It closes the rear of a tilting camera and lets the ribbon out.
Datum: middle of the tilt axis; x along the axis, z toward the lens, mm.
- It meets the front shell on z 0. That rim is 16.4 x 11.4 with 5.2 corners outside, and 14.1 x 9.1 inside. The shell's pivot collars, 5.8 across, stand 16.6 apart beyond the rim's ends and reach behind z 0.
- The camera turns about x, from 2° above level to 90° down. With the lens level, a circuit board's edge lies 10.8 behind the axis, and a rib stands 5.75 behind and 4.5 below it. The back may touch neither at any angle; the rib is there to stop the front shell at full tilt.
- The ribbon is 0.2 thick and 6 wide, but 12.5 wide at its end, and must be threaded through from inside.
- No load but handling.
- 100,000 a year.

Since the camera turns about x, the safest back is one that is round about x. I revolve half of the rim's outline through 180°. No point is then more than 5.7 mm from the axis, and the back stays within that radius as it tilts. It is 16.4 mm long, which leaves 0.1 mm to each collar. The rib's nearest corner is 7.3 mm away.

It is a moulded ABS shell with a 1.15 mm wall, matching the rim it sits on, and is cemented there. Four 1.3 mm pegs rise 1.2 mm past the joint into the rounded corners of the front shell and locate it while the cement sets. They stand clear of the ribbon's path.

A web 1.2 mm wide joins each peg to the wall, up to z 0. Without it, a slit only 0.05 mm wide and 0.7 mm deep would lie between them just behind the joint, too thin for the mould's steel. The pegs' feet start at z -3.4, within the wall; from z -3.1 they would hang up to 0.17 mm clear of it on their inner side.

The slot is 13 x 1.1 mm, so the ribbon's wide end passes through.

The part in CadQuery (millimetres):

```python
"""Camera back."""

import math
import cadquery as cq

WALL = 1.15
CAM_W = 16.4
CAM_H = 11.4
CAM_R = 5.2


def camera_half(inset=0.0):
    """Half of the rounded camera section, turned about its long axis."""
    w, h, r = CAM_W - 2 * inset, CAM_H - 2 * inset, CAM_R - inset
    return (
        cq.Workplane("XY")
        .moveTo(-w / 2, 0)
        .lineTo(-w / 2, r - h / 2)
        .tangentArcPoint((r, -r))
        .lineTo(w / 2 - r, -h / 2)
        .tangentArcPoint((r, r))
        .lineTo(w / 2, 0)
        .close()
        .revolve(180, (0, 0, 0), (1, 0, 0))
    )


back = camera_half().cut(camera_half(WALL))

# Four pegs, clear of the ribbon, rise into the housing and locate it; the ribbon's slot
peg_x = CAM_W / 2 - CAM_R + (CAM_R - WALL - 0.7) * math.cos(math.radians(50))
peg_y = CAM_H / 2 - CAM_R + (CAM_R - WALL - 0.7) * math.sin(math.radians(50))
web = (  # from the peg into the wall, so that no slit is left
    cq.Workplane("XY")
    .box(1, 1.2, 2.4, centered=(False, True, False))
    .rotate((0, 0, 0), (0, 0, 1), 50)
    .translate((peg_x, peg_y, -2.4))
)
pegs = (
    cq.Workplane("XY", origin=(peg_x, peg_y, -3.4))
    .circle(1.3 / 2)
    .extrude(1.2 + 3.4)
    .union(web)
    .mirror("YZ", (0, 0, 0), union=True)
    .mirror("XZ", (0, 0, 0), union=True)
)
slot = cq.Workplane("XY", origin=(0, 0, -CAM_H)).box(13, 1.1, CAM_H - 2, centered=(True, True, False))

result = back.union(pegs).cut(slot)
```
